A robot's hand hangs from its wrist in a fork, and this is the fork's driven side and its base. The datum is the wrist centre, with the pitch axis running across.
- Drive: an actuator's output face lies 19 mm along the pitch axis, with a 12 mm pilot and four M3 threads on a 26 mm circle.
- Opposite: a separate bearing cheek is screwed on at 21 mm, with two M3 screws 6.6 either side and a 3 mm dowel between, all 41 below the axis.
- Hand: a collar's face is 44 below the axis, with two M4 screws 14 either side, square to the pitch axis, and a 10 mm cable hole between.
- Between the fork's sides, the forearm sweeps a radius of 37 round the pitch axis.
- A flat cable 1.2 mm thick runs from the pitch axis to that hole.
- A cuff is held by two M2 screws.
- Peak torque is 15 N m in pitch and in roll. 300 a year.

Between the forearm's sweep at 37 and the collar at 44 there is room for a 6 mm base, from 38 to 44. The M4 heads must not stand above it, so they are sunk 4 mm and bear on the last 2.

The arm is 6 mm thick as well and 22 wide at its foot, with a 5 mm slot down the middle for the cable, which goes on in a groove under the base. Pitch torque loads it edgewise and is harmless. Roll bends it flat: if the arm took all 15 N m alone, 17 x 6² / 6 = 102 mm³ gives 147 MPa, and the inner corner at its root has no fillet. That is why I choose 7075-T6.

Arm and base are milled as one piece, so no joint lies in the drive's path. The far side stays open with a flat, threads and a dowel hole, because the cheek can only go on once the actuator is in.

The model, in build123d:

```python
"""Hand yoke."""

import math
from typing import NamedTuple
from build123d import *

SEAM = 0.5
BOSS, POST, BOSS_FLOOR = 10, 6, 3
SLIGHT = math.tan(math.radians(0.7))
LEAD_IN, EASE = 0.5, 0.3  # chamfers of seats and of small edges
X, Y, Z = Vector(1, 0, 0), Vector(0, 1, 0), Vector(0, 0, 1)
FAR = 400


def across(axis, at):
    """The sketch plane square to an axis: "x" draws in (y, z), "y" in (x, z), "z" in (x, y)."""
    return {"x": Plane((at, 0, 0), Y, X), "y": Plane((0, at, 0), X, -Y), "z": Plane((0, 0, at), X, Z)}[axis]


def polar(radius, degrees):
    return radius * math.cos(math.radians(degrees)), radius * math.sin(math.radians(degrees))


def circle_of(diameter, count, first=0):
    return [polar(diameter / 2, first + 360 * k / count) for k in range(count)]


def grid_of(us, vs):
    return [(u, v) for u in us for v in vs]


def outline(*corners):
    """A sketch through corners (u, v) or (u, v, radius)."""
    points, marks = [Vector(*c[:2]) for c in corners], []
    for k, (p, corner) in enumerate(zip(points, corners)):
        a, b = (points[k - 1] - p).normalized(), (points[(k + 1) % len(points)] - p).normalized()
        radius, half = corner[2] if len(corner) > 2 else 0, math.acos(a.dot(b)) / 2
        run = radius / math.tan(half)
        marks.append((p + a * run, p + (a + b).normalized() * (radius / math.sin(half) - radius), p + b * run))
    edges = []
    for (start, middle, end), following in zip(marks, marks[1:] + marks[:1]):
        if (end - start).length > 1e-6:
            edges.append(Edge.make_three_point_arc(start, middle, end))
        if (following[0] - end).length > 1e-6:
            edges.append(Edge.make_line(end, following[0]))
    return Face(Wire(edges))


def oblong(u0, u1, v0, v1, radius=0):
    return outline((u0, v0, radius), (u1, v0, radius), (u1, v1, radius), (u0, v1, radius))


def disc(diameter, u=0, v=0):
    return Face(Wire(Edge.make_circle(diameter / 2, Plane((u, v, 0)))))


def belt(*circles):
    """A sketch wrapped anticlockwise round circles (u, v, radius); a negative radius is a hollow."""
    normals = []
    for (u0, v0, r0), (u1, v1, r1) in zip(circles, circles[1:] + circles[:1]):
        normals.append(math.degrees(math.atan2(v1 - v0, u1 - u0) - math.acos((r0 - r1) / math.hypot(u1 - u0, v1 - v0))))
    on = lambda c, angle: Vector(c[0], c[1]) + Vector(*polar(c[2], angle))
    edges = []
    for k, c in enumerate(circles):
        enter, leave = normals[k - 1], normals[k]
        sweep = (leave - enter) % 360 if c[2] > 0 else -((enter - leave) % 360)
        if c[2] and 0.01 < abs(sweep) < 359.99:
            edges.append(Edge.make_three_point_arc(on(c, enter), on(c, enter + sweep / 2), on(c, leave)))
        edges.append(Edge.make_line(on(c, leave), on(circles[(k + 1) % len(circles)], leave)))
    return Face(Wire(edges))


def slab(sketch, axis, a, b):
    """A sketch extruded along an axis from a to b."""
    return Solid.extrude(across(axis, a) * sketch, {"x": X, "y": Y, "z": Z}[axis] * (b - a))


def rod(diameter, start, way, length):
    return Solid.make_cylinder(diameter / 2, length, Plane(Vector(start), z_dir=Vector(way)))


def cone(diameter, start, way, length, taper=SLIGHT):
    """A rod that widens along its way."""
    return Solid.make_cone(diameter / 2, diameter / 2 + taper * length, length, Plane(Vector(start), z_dir=Vector(way))) if taper else rod(diameter, start, way, length)


def turned(corners, axis="z"):
    """Corners (radius, place along the axis) revolved."""
    plane = {"z": Plane.XZ, "x": Plane((0, 0, 0), -Z, -Y), "y": Plane.XY}[axis]
    return Solid.revolve(plane * outline(*corners), 360, {"x": Axis.X, "y": Axis.Y, "z": Axis.Z}[axis])


def bore(diameter, start, way, length, both=False, c=LEAD_IN):
    """A seat with a lead-in at its mouth, or at both ends."""
    r = diameter / 2
    far = [(r, length - c), (r + c, length)] if both else [(r, length)]
    return Plane(Vector(start), z_dir=Vector(way)).location * turned([(0, 0), (r + c, 0), (r, c), *far, (0, length)])


def cut(*tools):
    add(list(tools), mode=Mode.SUBTRACT, clean=False)


PITCH = {2: 0.4, 2.5: 0.45, 3: 0.5, 4: 0.7, 5: 0.8, 6: 1.0, 8: 1.25, 10: 1.5}
CLEARANCE = {2: 2.4, 2.2: 2.6, 2.5: 2.9, 2.9: 3.4, 3: 3.4, 4: 4.5, 5: 5.5, 6: 6.6, 8: 9, 10: 11}
COUNTERBORE = {2: 4.4, 2.2: 5, 2.5: 5.2, 2.9: 6.5, 3: 6.5, 4: 8.2, 5: 10, 6: 11, 8: 15, 10: 18}
PILOT = {"PA12": 0.77, "PC-ABS": 0.85, "ABS": 0.85, "resin": 0.85}  # of a tapping screw's diameter


class Screws(NamedTuple):
    """A pattern of like screws. seats: where the heads bear; way: head to tip; grip: what they clamp; sunk: depth of the counterbore; taper: its draft."""
    kind: str
    d: float
    length: float
    grip: float
    seats: list
    way: Vector
    sunk: float
    taper: float = 0

    @property
    def name(self):
        return f"{self.kind} screw {'M' * (self.kind != 'Tapping')}{self.d:g}x{self.length:g}"

    def moved(self, place):
        return self._replace(seats=[(place * Pos(p)).position for p in self.seats], way=(place * Pos(self.way)).position - place.position)

    def mirrored(self):
        return self._replace(seats=[Vector(-p.X, p.Y, p.Z) for p in self.seats], way=Vector(-self.way.X, self.way.Y, self.way.Z))

    def clearance(self):
        holes = [rod(CLEARANCE[self.d], p, self.way, self.grip) for p in self.seats]
        return holes + [cone(COUNTERBORE[self.d], p, -self.way, self.sunk, self.taper) for p in self.seats if self.sunk]

    def depth(self):
        return self.length - self.grip + (1.5 if self.kind == "Tapping" else math.ceil(4 * PITCH[self.d]))

    def tapped(self, depth=None, material="PA12"):
        return [rod(round(PILOT[material] * self.d, 1) if self.kind == "Tapping" else self.d, p + self.way * self.grip, self.way, depth or self.depth()) for p in self.seats]

    def threads(self, depth=None):
        return [{"male": False, "d": self.d, "pitch": PITCH[self.d], "from": list(p + self.way * self.grip), "to": list(p + self.way * (self.grip + (depth or self.depth())))} for p in self.seats]

    def bosses(self, diameter=BOSS):
        """Columns from the clamped face back to the cover's wall."""
        return [cone(diameter, p + self.way * self.grip, -self.way, 150, self.taper) for p in self.seats]

    def posts(self, diameter=POST):
        """Columns from the clamped face on to the other half's wall."""
        return [cone(diameter, p + self.way * self.grip, self.way, 150, self.taper) for p in self.seats]

    def columns(self, diameter=BOSS):
        """Both, in one, for a printed cover."""
        return [rod(diameter, p - self.way * 150, self.way, 300) for p in self.seats]

    def pads(self, diameter):
        """Bridge the seam between two columns, so that the screws come tight."""
        return [rod(diameter, p + self.way * (self.grip - SEAM - 1), self.way, SEAM + 1) for p in self.seats]

    def drafted(self):
        return self._replace(taper=SLIGHT)


def screws(kind, d, length, way, face, points, grip, sunk=0):
    """Screws that point along way ("+x", "-z", ...) and enter their thread at face."""
    sign, axis = int(way[0] + "1"), way[1]
    seats = [across(axis, face - sign * grip).from_local_coords(p) for p in points]
    return Screws(kind, d, length, grip, seats, {"x": X, "y": Y, "z": Z}[axis] * sign, sunk)


def cover_screws(way, face, points, d=3, length=8):
    """Sunk in a cover's bosses, into the frame"""
    return screws("Cap", d, length, way, face, points, BOSS_FLOOR, 150)


def clear(*patterns):
    cut(*(hole for s in patterns for hole in s.clearance()))


def tap(*patterns, depth=None, material="PA12"):
    cut(*(hole for s in patterns for hole in s.tapped(depth, material)))


class Dowel(NamedTuple):
    """An h8 pin across a joint face, set in reamed holes with retaining compound
    middle, way: its place; between: the thickness of a part that it passes through on the way."""
    d: float
    length: float
    middle: Vector
    way: Vector
    between: float = 0

    name = property(lambda p: f"Dowel {p.d:g}x{p.length:g}")

    def moved(self, place):
        return self._replace(middle=(place * Pos(self.middle)).position, way=(place * Pos(self.way)).position - place.position)

    def seat(self, sense, depth=None):
        """Its hole in the part that lies along its way (1) or against it (-1)."""
        way = self.way * sense
        return bore(self.d, self.middle + way * self.between / 2, way, depth or (self.length - self.between) / 2 + 1.5, c=EASE)

    def drilled(self, sense):
        """A blind seat that ends in the drill's point."""
        way, r, depth = self.way * sense, self.d / 2, self.length / 2 + 1
        return Plane(self.middle, z_dir=way).location * turned([(0, 0), (r + EASE, 0), (r, EASE), (r, depth), (0, depth + 0.6 * r)])

    def passage(self):
        return rod(self.d, self.middle - self.way * self.between / 2, self.way, self.between)


def facing(origin, out, socket):
    """The place of a drive: its output looks along out, its socket along socket."""
    return Plane(origin, Vector(socket).cross(Vector(out)), Vector(out)).location


SMALL_PILOT = 12
SMALL_OUTPUT_HOLES = circle_of(26, 4, 45)


def small_output_screws(plate):
    return screws("Button", 3, 8, "-z", 0, SMALL_OUTPUT_HOLES, 3, plate - 3)


HALF_TURN = Rot(0, 0, 180)


class Yoke(NamedTuple):
    """A fork about y with its base below: the arm at -y is one piece with the base, the cheek at +y is screwed on"""
    eye: float  # radius round the axis
    arm: tuple  # outer and inner face
    cheek: tuple  # inner and outer face
    base: tuple  # lower and upper face
    half: float  # of the base
    foot: float  # half the arms' width at the base
    thread: float
    bearing: str
    sunk: float  # depth of the counterbores in the cheek
    root: float  # fillet between arm and base, through which all of the drive's torque passes
    way: tuple  # for the harness: width, depth of its groove
    dowel: tuple  # of the cheek: diameter, length
    hem: float  # how far the cheek reaches below the base


HAND_YOKE = Yoke(17.5, (-25, -19), (21, 26), (-44, -38), 21, 11, 3, "688", 2, 0, (5, 4), (3, 8), 2)


def cheek_level(yoke):
    return (yoke.base[0] - min(yoke.hem, 0) + yoke.base[1]) / 2


def cheek_screws(yoke):
    grip = yoke.cheek[1] - yoke.cheek[0] - yoke.sunk
    return screws("Button", yoke.thread, 2 * grip + yoke.sunk, "-y", yoke.cheek[0], grid_of((-0.6 * yoke.foot, 0.6 * yoke.foot), [cheek_level(yoke)]), grip, yoke.sunk)


def cheek_dowel(yoke):
    return Dowel(*yoke.dowel, Vector(0, yoke.cheek[0], cheek_level(yoke)), Y)


def yoke_profile(yoke, drop=0.0, more=0.0):
    foot = yoke.foot + more
    side = [(foot, yoke.base[0] - drop, 0), (foot + 10, yoke.base[1] + 1, -10)]
    return belt((0, 0, yoke.eye + more), *[(-u, v, r) for u, v, r in side[::-1]], *side)


def yoke(y, pilot, base_pilot, *more):
    """The harness runs down a slot in the arm and along a groove under the base. more: what is added to the base."""
    (way, groove), (low, high), face = y.way, y.base, y.arm[1]
    side = [(y.foot, face), (y.half, -12), (y.half, 12), (y.foot, y.cheek[0])]
    with BuildPart() as part:
        with BuildSketch(Plane.XY.offset(low)):
            add(outline(*side, *[(-u, v) for u, v in side[::-1]]))
        extrude(amount=high - low)
        with BuildSketch(across("y", face)):
            add(yoke_profile(y))
        extrude(amount=face - y.arm[0])
        if y.root:
            fillet_ = oblong(face, face + y.root, high, high + y.root).cut(disc(2 * y.root, face + y.root, high + y.root)).face()
            add([slab(fillet_, "x", -y.half, y.half) & slab(yoke_profile(y), "y", face, 0), *more])
            cut(slab(belt((0, 0, way / 2), (0, high + way / 2 + 1, way / 2)), "y", face, face + y.root))
        cut(slab(belt((0, 0, way / 2), (0, low + 2.5 + way / 2, way / 2)), "y", -FAR, face), slab(belt((0, 0, way / 2), (0, face - 3, way / 2)), "z", low, low + groove),
            bore(pilot, (0, face, 0), -Y, face - y.arm[0]), bore(base_pilot, (0, 0, low), Z, high - low), cheek_dowel(y).drilled(-1))
        tap(cheek_screws(y))
    return part.part


HAND_YOKE_SCREWS = small_output_screws(HAND_YOKE.arm[1] - HAND_YOKE.arm[0]).moved(facing((0, HAND_YOKE.arm[1], 0), -Y, Z))
PALM_TOP = -60
HAND_SCREWS = screws("Cap", 4, 25, "-z", PALM_TOP, grid_of((-14, 14), [0]), HAND_YOKE.base[0] - PALM_TOP + 2, 4)
CUFF_SCREWS = cover_screws("-x", HAND_YOKE.half, grid_of((-7, 7), [sum(HAND_YOKE.base) / 2]), 2, 6)
HAND_WAY = 10

with BuildPart() as part:
    add(yoke(HAND_YOKE, SMALL_PILOT, HAND_WAY))
    clear(HAND_YOKE_SCREWS, HAND_SCREWS)
    tap(CUFF_SCREWS.moved(HALF_TURN))

result = part.part
```
